Four of these carry a robot's upper body, standing between an electronics tray and the deck 105 mm above it, at the corners of a rectangle of 236 by 210 mm. An M8 stud comes up 13 mm through the tray, and an M8 screw comes down 14 mm through the deck. If somebody leans on and shoves the handle, one pillar takes up to 750 N along its length and 50 N sideways. It is dry inside the covers. Plan for 1,200 a year.

Strength hardly matters here. With an M8 hole in it, a 20 mm bar of 6061 has 264 mm² left, and 750 N gives under 3 MPa; 50 N sideways over 105 mm adds about 7. What counts is a broad, square end that keeps the deck from rocking, and enough metal round the thread.

A 20 mm round gives both: 6 mm of wall outside the M8 thread and a flat face for the plates. It is sold as bar, so the pillar is only sawn to 105 mm and tapped at each end.

The threads are 17 mm deep, so neither the stud nor the screw bottoms before it clamps. Both ends are alike, and the pillar can't be fitted upside down.

The model, in CadQuery:

```python
"""Upper pillar."""

import cadquery as cq

PITCH = {3: 0.5, 4: 0.7, 5: 0.8, 6: 1, 8: 1.25}

TRAY = (290, 294)
DECK = (399, 405)
PILLAR_D = 20


def blind_threads(d, depth):
    """Threads that end depth inside the pillar's end faces, with the tap drill three pitches deeper."""
    core, floor = (d - PITCH[d]) / 2, depth + 3 * PITCH[d]
    section = [(0, 0), (d / 2, 0), (d / 2, -depth), (core, -depth), (core, -floor), (0, -floor - 0.6 * core)]
    return cq.Workplane("XZ").polyline(section).close().revolve(360, (0, 0, 0), (0, 1, 0))


length = DECK[0] - TRAY[1]
threads = blind_threads(8, 17)

result = (
    cq.Workplane("XY")
    .circle(PILLAR_D / 2)
    .extrude(length)
    .cut(threads.rotate((0, 0, 0), (1, 0, 0), 180))
    .cut(threads.translate((0, 0, length)))
)
```
